- Job: supports the free end of a pivot pin in the second ear of a fork, and clamps two tapered bearing cones along the pin.
- Datum: outer face of the last cone, with distances along the pin, outward.
- Pin: 40.02 across, ends at 18, with an M10 thread in its end.
- Cone: 40 bore. The cap presses on its face.
- Seal: a 50 × 68 × 7 shaft seal stands round the cap from 1 to 8, and its lip runs on the cap.
- Ear: 50 bore from 11 to 40.
- Room: 60 across, up to 55.
- Load: the pin carries up to 90 kN across its axis, shared equally by two ears. It swings slowly.
- The cap must draw out by hand tools for service.
- Indoors, dusty; 800 a year.

Half the pin's load, 45 kN, passes through this piece into the ear, so it is a fitted bush as well as a clamp. I turn it from C45 and paint only its outer end. The outside and the 40.05 bore stay bare, since paint would fill their 0.03 of play and spoil the seal's track.

The outside is 49.97, a close sliding fit in the 50 bore, and the inside 40.05 over the pin. That leaves a wall of 5. The mean pressure is 45,000 / (40 × 18) = 63 MPa on the pin and 45,000 / (50 × 29) = 31 MPa in the ear; it is higher at the ear's inner edge, since the pin enters the ear by only 7.

The bore is 20 deep where the pin enters 18. The 2 mm gap makes sure that the rim meets the cone before the floor meets the pin. One M10 screw through an 11 mm web then pulls everything tight. Its head lies in an 18 counterbore, 11 deep, below the cap's end. The cap is 42 long, so it fills the ear and stands 2 proud.

Those 2 mm are too little to grip, so without a thread to pull or push by, the cap couldn't be drawn out by hand tools. Two M6 threads therefore run right through its end, opposite each other on a 30 circle, which leaves 3 of wall to the counterbore. With the M10 screw out, two M6 × 50 screws, threaded up to the head, press in them on the pin's end and push the cap 26 out, which frees it from the pin and leaves enough to grip. The threads are kept free of paint, and filled with grease against the dust.

The model, in OpenSCAD:

```openscad
// Link cap.

$fn = 96;
eps = 0.01;

TIGHT = 0.02;  // a shaft over its bearing or gear, above 20 mm
PLAY = 0.06;  // a spigot under its seat
edge = 0.5;  // the chamfer of its edges

LINK_BEARING_BORE = 40;  // tapered roller bearing 32008
PIN_BORE_D = 50;

// The cap's outside and its bore, as diameters and the heights they go up to
outside_d = PIN_BORE_D - PLAY / 2;
end = 42;
recess_d = LINK_BEARING_BORE + TIGHT + PLAY / 2;
recess_end = 20;
hole_d = 11;
hole_end = 31;
head_d = 18;

// Two screws in these threads press on the pin's end, and so push the cap out
jack_d = 6;
jack_x = 15;

// (radius, z) of the half section, with every outer corner chamfered
module half_section() {
    r = outside_d / 2;
    recess_r = recess_d / 2;
    hole_r = hole_d / 2;
    head_r = head_d / 2;
    polygon([
        // outside
        [r - edge, 0], [r, edge],
        [r, end - edge], [r - edge, end],
        // inside, from the top down
        [head_r + edge, end], [head_r, end - edge],
        [head_r, hole_end],
        [hole_r + edge, hole_end], [hole_r, hole_end - edge],
        [hole_r, recess_end + edge], [hole_r + edge, recess_end],
        [recess_r, recess_end],
        [recess_r, edge], [recess_r + edge, 0]
    ]);
}

difference() {
    rotate_extrude() half_section();
    for (x = [jack_x, -jack_x])
        translate([x, 0, recess_end - eps])
            cylinder(d = jack_d, h = end - recess_end + 2 * eps);
}
```
